The coils of a 450 V servo motor must be kept off the iron of their slots. One insulating piece is needed per slot, 36,000 a year.

Slot, measured from the shaft's axis along the slot's centre line:
- top at radius 51, 12.8 mm wide, with a 4 mm mouth toward the bore;
- floor at radius 73, 24.6 mm wide, corners R1;
- iron 89.95 mm long, with a 3 mm moulded insulator of the same slot shape on each end.

Other requirements:
- A winding needle 3 mm wide travels through the mouth and must not catch.
- After winding, a wedge 11.6 mm wide closes the slot from inside and must overlap the insulation.
- The winding runs at about 145 °C and trips at 155 °C.
- The slot should lose as little copper space as possible.

The piece has to cover floor, both walls and the undersides of the tooth tips, yet leave the mouth open. A film folded to a U with two lips does this and takes little room. PPSU film 0.25 mm thick stands the winding's heat and keeps a hot crease.

Each blank is a plain die-cut rectangle, creased first at the lips and then at the floor. The floor bends have an inside radius of 1 mm and the lips 0.3 mm. The film is drawn 0.03 mm off the iron so that it slides in.

The lips stop 4.4 mm apart, 0.2 mm back from each side of the mouth, so the needle passes iron rather than a film edge. They leave a ledge for the wedge to overlap. Length is 95.95 mm: 3 mm beyond the iron at each end, flush with the end insulators, so no wire meets the stack's edge.

CAD program (build123d, mm):

```python
"""Slot liner.

x = 0 lies on the slot's floor and the shaft's axis at x = -73; z runs along the shaft, with the middle of the iron at 0.
"""

import math
from build123d import *

SHEET_T = 0.35
SHEETS = 257
STACK_L = SHEET_T * SHEETS
SLOTS = 12
TOOTH_W = 14
SLOT_TOP = 51
SLOT_FLOOR = 73
INSULATOR_T = 3
LINER_T, LINER_R, LINER_PLAY, LIP_R, LIP_GAP = 0.25, 1, 0.03, 0.3, 4.4
LINER_L = STACK_L + 2 * INSULATOR_T


def tan(degrees):
    return math.tan(math.radians(degrees))


HALF_PITCH = 180 / SLOTS


def slot_half_width(r, lining=0.0):
    return r * tan(HALF_PITCH) - (TOOTH_W / 2 + lining) / math.cos(math.radians(HALF_PITCH))


def rounded_polygon(corners):
    with BuildSketch() as outline:
        Polygon(*[c[:2] for c in corners], align=None)
        for x, y, r in corners:
            if r:
                fillet(outline.vertices().sort_by_distance((x, y, 0))[0], r)
    return outline.sketch


def liner_path(lining):
    """The liner at that distance from the iron, in the slot's coordinates: a U whose lips turn in under the teeth's tips."""
    top, floor = SLOT_TOP + lining, SLOT_FLOOR - lining
    half = [(top, LIP_GAP / 2), (top, slot_half_width(top, lining)), (floor, slot_half_width(floor, lining))]
    return half + [(x, -y) for x, y in half[::-1]]


outer, inner = liner_path(LINER_PLAY), liner_path(LINER_PLAY + LINER_T)
radii = (0, LIP_R, LINER_R, LINER_R, LIP_R, 0)
corners = [(x - SLOT_FLOOR, y, r and r + LINER_T) for (x, y), r in zip(outer, radii)] + [(x - SLOT_FLOOR, y, r) for (x, y), r in zip(inner, radii)][::-1]
with BuildPart() as liner:
    extrude(rounded_polygon(corners), LINER_L / 2, both=True)

result = liner.part
```
